A truck's drive unit steers 90° to each side, and must be stopped mechanically at 95° if the control fails.

- Datum: the steering axis, with angles from straight rearward and heights from the top of the fixed plate that carries the unit.
- The plate has a round opening of 350 mm about the axis.
- Screws: M12 bearing screws go down through the plate on a 396 mm circle, at 15° and every 30° from there. The stop may share them.
- Turning lug: radii 142 to 173, 40° wide, centred at -90° when straight ahead. Its top stands 15 above the plate.
- Motor: at the plate's height it turns inside a radius of 110.
- Other units leave the plate free out to radius 240 between 0° and 180°.
- Load: 1,800 N m from the steering at its peak.
- 40 a year.

One piece can catch the lug at both ends. The lug takes 40° and travels 190°, which leaves 130° of the circle, so the stop is a ring segment from 25° to 155° and its two ends are the stop faces.

It reaches in to radius 150, overhanging the plate's opening by 25 mm, and so meets the lug over 23 mm of its width. The plate is 20 thick, more than the 15 mm by which the lug stands up. At the peak torque the lug pushes with 1,800 / 0.1615 = 11 kN on 23 x 15 mm, or 32 MPa, which S355 takes without a dent.

Four of the bearing's screws, at 45°, 75°, 105° and 135°, pass through 13.5 mm holes. Clamped at about 55 kN each, they hold some 33 kN by friction. A laser cuts the outline and its end faces; no machining is needed.

The part in OpenSCAD (millimetres):

```openscad
// Steering stop.

$fn = 96;

PASS_12 = 13.5;
SLEW_OUTER_BOLTS = [396, 12, 15]; // circle diameter, count, start angle
STEER_STOP = 95;
LUG_HALF_ANGLE = 20;
STEER_STOP_T = 20;
STOP_BOLTS = [1:4]; // places on the slew ring's outer bolt circle
eps = 0.1;

// A piece of a ring about z, so many degrees to each side of its middle.
module sector(inner, outer, middle, half, height) {
    rotate([0, 0, middle - half])
        rotate_extrude(angle = 2 * half, $fn = 720)
            translate([inner, 0])
                square([outer - inner, height]);
}

module bolt_holes(diameter, start, end) {
    for (k = STOP_BOLTS)
        rotate([0, 0, SLEW_OUTER_BOLTS[2] + 360 * k / SLEW_OUTER_BOLTS[1]])
            translate([SLEW_OUTER_BOLTS[0] / 2, 0, start - eps])
                cylinder(d = diameter, h = end - start + 2 * eps);
}

difference() {
    sector(150, 220, 90, 180 - STEER_STOP - LUG_HALF_ANGLE, STEER_STOP_T);
    bolt_holes(PASS_12, 0, STEER_STOP_T);
}
```
